Each shoulder drive of a palletizing robot needs a part that closes its reducer and carries the 25 kg servo motor on a horizontal axis, so 600 are needed a year. On one side it meets the reducer's case, a flange 325 across with sixteen M12 screws on a 304 circle that also hold the case in the robot, and a 284 spigot standing 7.5 proud with an O-ring; on the other, the motor's 176 square flange with a 114.3 spigot 4 long, an O-ring in its face and four M12 on a 200 circle, whose 54 mm gear hub passes through. The reducer is filled with grease from this side, where a nipple and a vent must stay reachable with the motor on, and its torque peaks at 7,840 N m.

The sixteen screws pass through this plate and the case, and at peak each answers for 7,840/(0.152 × 16) = 3.2 kN. The plate must clamp evenly, so I make it a stiff disc of ductile iron, 400 across and 27.5 thick.

At 600 a year a green-sand casting without a core pays: the recess and the 62 mm middle hole come out near size, where a disc cut from plate would lose the recess as chips. Both faces are then machined.

The 284 recess is 9 deep, which leaves 1.5 beyond the reducer's spigot, and starts with a 30° lead-in so the O-ring isn't cut. Screw heads sink 13 into the front. Nipple and vent sit 120 from the axis: outside the motor's flange, which reaches 88 there, and inside the sealed recess. The motor's four threads run through into that recess, outside the motor's O-ring, so thread lock must seal their screws. Four holes on a 360 circle, outside the reducer's flange, hold the disc for machining.

The part in build123d (millimetres):

```python
"""Motor plate."""

import math
from collections import namedtuple
from functools import cache
from build123d import *

DRAFT, STOCK, LEAD_IN, PAD_CORNER = 1.5, 3, 0.5, 8
EDGE_BREAK = 0.5
PITCH = {3: 0.5, 4: 0.7, 5: 0.8, 6: 1, 8: 1.25, 10: 1.5, 12: 1.75, 16: 2, 20: 2.5, 24: 3}
TAP_DRILL = {3: 2.5, 4: 3.3, 5: 4.2, 6: 5, 8: 6.8, 10: 8.5, 12: 10.2, 16: 14, 20: 17.5, 24: 21}
CLEAR = {3: 3.4, 4: 4.5, 5: 5.5, 6: 6.6, 8: 9, 10: 11, 12: 13.5, 16: 17.5, 20: 22, 24: 25}
HEAD_ROOM = {5: 10, 6: 11, 8: 15, 10: 18, 12: 20, 16: 26}
RING_LEAD = (1.1, 30)  # the lead-in of a bore that takes an O-ring: on the radius, degrees
SUNK_HEAD = 2.24  # ISO 10642 countersink, times the thread
TOOLING = 6.6  # holes that hold a casting down on the machine


def polar(radius, angle):
    return radius * math.cos(math.radians(angle)), radius * math.sin(math.radians(angle))


def circle(diameter, count, start=0):
    return [polar(diameter / 2, start + 360 * k / count) for k in range(count)]


Motor = namedtuple("Motor", "flange length body spigot pcd screw shaft shaft_length key encoder rated peak rpm")
SHOULDER_MOTOR = Motor(176, 276, 236, 114.3, 200, 12, 35, 55, (10, 8, 36), 144, 23.9, 71.6, 3000)
MOTOR_SPIGOT = 4
RV_BODY = 284
RV_CASE_HOLES = circle(304, 16, 11.25)
PLATE_IN, PLATE_RECESS, PLATE_HEADS, PLATE_BORE = 268.5, 9, 13, 62
PLATE_PORTS = [(0, 120), (0, -120)]  # grease in, vent
PLATE_TOOLING, PLATE_DIMPLE = circle(360, 4, 45), 6
PLATE_D, PLATE_OUT = 400, 296  # motor plates
Cut = namedtuple("Cut", "kind name face points d depth lead mouth", defaults=[(LEAD_IN, 45), 0])


def side(x, y, z, out=None, turn=0):
    """The plane of a face that looks along Z, away from z = 0 unless out says otherwise."""
    return Plane((x, y, z), x_dir=(*polar(1, turn), 0), z_dir=(0, 0, out or math.copysign(1, z)))


def faced(name, face, d, high=8, points=((0, 0),)):
    """A round face, cleared of what stands up to high above it."""
    return Cut("face", name, face, points, d, high)


def bored(name, face, d, depth, points=((0, 0),)):
    return Cut("bore", name, face, points, d, depth)


def seat(name, face, d, depth, lead=(LEAD_IN, 45)):
    """A finished bore, IT7, with a lead-in."""
    return Cut("seat", name, face, [(0, 0)], d, depth, lead)


def drilled(name, face, points, d, depth):
    return Cut("drill", name, face, points, d, depth)


def tapped(name, face, points, d, depth):
    return Cut("tap", name, face, points, d, depth)


def eased(cut, d=0):
    """Holes whose rims, or those of their counterbores of diameter d, are broken by a countersink."""
    return cut._replace(mouth=(d or cut.d) + 2 * EDGE_BREAK)


def pilot_depth(cut):
    """Depth of the drilled hole under a thread or a reamed hole."""
    return cut.depth + (3 * PITCH[cut.d] if cut.kind == "tap" else 0.3)


def pilot_size(cut):
    return TAP_DRILL[cut.d] if cut.kind == "tap" else round(cut.d - 0.2, 1)


def point_length(d):
    return d / 2 / math.tan(math.radians(59))


def turned(*outline):
    """A solid of revolution about Z from (radius, z) corners; a third number rounds that corner."""
    with BuildPart() as body:
        revolve(Plane.XZ * shape(*outline), axis=Axis.Z)
    return body.part


def shape(*outline):
    """A sketch from (x, y) corners; a third number rounds that corner."""
    with BuildSketch() as sketch:
        points = [p[:2] for p in outline]
        Polygon(*points[::1 if sum(a[0] * b[1] - a[1] * b[0] for a, b in zip(points, points[1:] + points[:1])) > 0 else -1], align=None)
        for x, y, radius in (p for p in outline if len(p) > 2):
            fillet(sketch.vertices().sort_by_distance((x, y, 0))[0], radius)
    return sketch.sketch


def oblong(long, wide, corner):
    with BuildSketch() as sketch:
        RectangleRounded(long, wide, corner)
    return sketch.sketch


def cutter(cut):
    """The room that one machined feature leaves, hanging from its face."""
    if cut.kind == "plane":
        return slab(oblong(*cut.d, PAD_CORNER), 0, cut.depth, draft=0)
    if cut.kind == "groove":
        long, wide, corner, width = cut.d
        return slab(oblong(long + width, wide + width, corner + width / 2) - oblong(long - width, wide - width, corner - width / 2), -cut.depth, 0, draft=0)
    r, deep, over = cut.d / 2, -cut.depth, 0.5
    if cut.kind == "face":
        return turned((0, 0), (r, 0), (r, cut.depth), (0, cut.depth))
    if cut.kind == "bore":
        return turned((0, over), (r, over), (r, deep), (0, deep))
    if cut.kind == "seat":
        wide, angle = cut.lead
        return turned((0, 0), (r + wide, 0), (r, -wide / math.tan(math.radians(angle))), (r, deep), (0, deep))
    if cut.kind == "sink":
        hole, head = CLEAR[cut.d] / 2, SUNK_HEAD * r
        return turned((0, 1), (head + 1, 1), (hole, hole - head), (hole, deep), (0, deep - point_length(2 * hole)))
    mouth = [(0, 1.5), (cut.mouth / 2 + 1.5, 1.5), (r, r - cut.mouth / 2)] if cut.mouth else [(0, over), (r, over)]
    if cut.kind == "drill":
        return turned(*mouth, (r, deep), (0, deep - point_length(cut.d)))
    core, floor = pilot_size(cut) / 2, -pilot_depth(cut)
    return turned(*mouth, (r, deep), (core, deep), (core, floor), (0, floor - point_length(2 * core)))


def machine(cuts):
    """Takes the machined features off the part that is being built."""
    groups = [[cut] for cut in cuts if cut.kind == "plane"] + [[cut for cut in cuts if cut.kind in kinds]
                                                               for kinds in ("face", "bore", "seat", "drill groove sink", "ream tap")]
    for group in filter(None, groups):
        add([cut.face * Pos(x, y) * room for cut in group for room in [cutter(cut)] for x, y in cut.points], mode=Mode.SUBTRACT)


def slab(outline, z0, z1, edge=0, parting=0, draft=DRAFT):
    """A sketch drawn out from z0 to z1, drafted away from the parting, with the edges of both faces rounded."""
    with BuildPart() as body:
        start = min(max(parting, z0), z1)
        for z in (z0, z1):
            if z != start:
                extrude(Pos(0, 0, start) * outline, amount=abs(z - start), dir=(0, 0, z - start), taper=draft)
        if edge:
            fillet(body.edges().group_by(Axis.Z)[0] + body.edges().group_by(Axis.Z)[-1], edge)
    return body.part


def motor_cuts(face, motor, depth):
    return [seat("motor spigot", face, motor.spigot, MOTOR_SPIGOT + 1), tapped("motor screws", face, circle(motor.pcd, 4, 45), motor.screw, depth)]


def grease_cuts(face, ports, depth):
    return [drilled("grease ways", face, ports, TAP_DRILL[6], depth), tapped("grease nipple", face, ports[:1], 6, 9),
            tapped("vent", face, ports[1:], 8, 11)]


def tooling(face, points, depth, d=TOOLING):
    return drilled("tooling holes", face, points, d, depth)


PLATE_THICK = PLATE_OUT - PLATE_IN
PLATE_FACE, PLATE_BACK = side(0, 0, PLATE_THICK), side(0, 0, 0, -1)
MOTOR_PLATE_CUTS = [faced("back", PLATE_BACK, PLATE_D + 20), seat("reducer spigot", PLATE_BACK, RV_BODY, PLATE_RECESS, RING_LEAD),
                    faced("front", PLATE_FACE, PLATE_D + 20),
                    *motor_cuts(PLATE_FACE, SHOULDER_MOTOR, PLATE_THICK - PLATE_RECESS + 1),
                    bored("reducer screws heads", PLATE_FACE, HEAD_ROOM[12], PLATE_HEADS, RV_CASE_HOLES),
                    eased(drilled("reducer screws", PLATE_FACE, RV_CASE_HOLES, CLEAR[12], PLATE_THICK + 1), HEAD_ROOM[12]),
                    *grease_cuts(PLATE_FACE, PLATE_PORTS, PLATE_THICK - PLATE_RECESS + 1),
                    tooling(PLATE_FACE.offset(-PLATE_DIMPLE), PLATE_TOOLING, PLATE_THICK - PLATE_DIMPLE)]


@cache
def motor_plate_casting():
    r, well, parting, top = PLATE_D / 2, RV_BODY / 2 - STOCK, PLATE_RECESS - STOCK, PLATE_THICK + STOCK
    dimple = turned((0, -PLATE_DIMPLE), (8, -PLATE_DIMPLE), (9, -1), (STOCK + 11, STOCK + 1), (0, STOCK + 1))
    with BuildPart() as casting:
        add(turned((well, -STOCK), (r - 0.4, -STOCK), (r, parting), (r - 0.6, PLATE_THICK - 6), (r - 6, top), (PLATE_BORE / 2 + 1, top),
                   (PLATE_BORE / 2, parting), (well - 1, parting, 3)))
        add([face * Pos(x, y) * dimple for face in (PLATE_FACE, PLATE_BACK) for x, y in PLATE_TOOLING], mode=Mode.SUBTRACT)
    return casting.part


with BuildPart() as plate:
    add(motor_plate_casting())
    machine(MOTOR_PLATE_CUTS)

result = plate.part
```
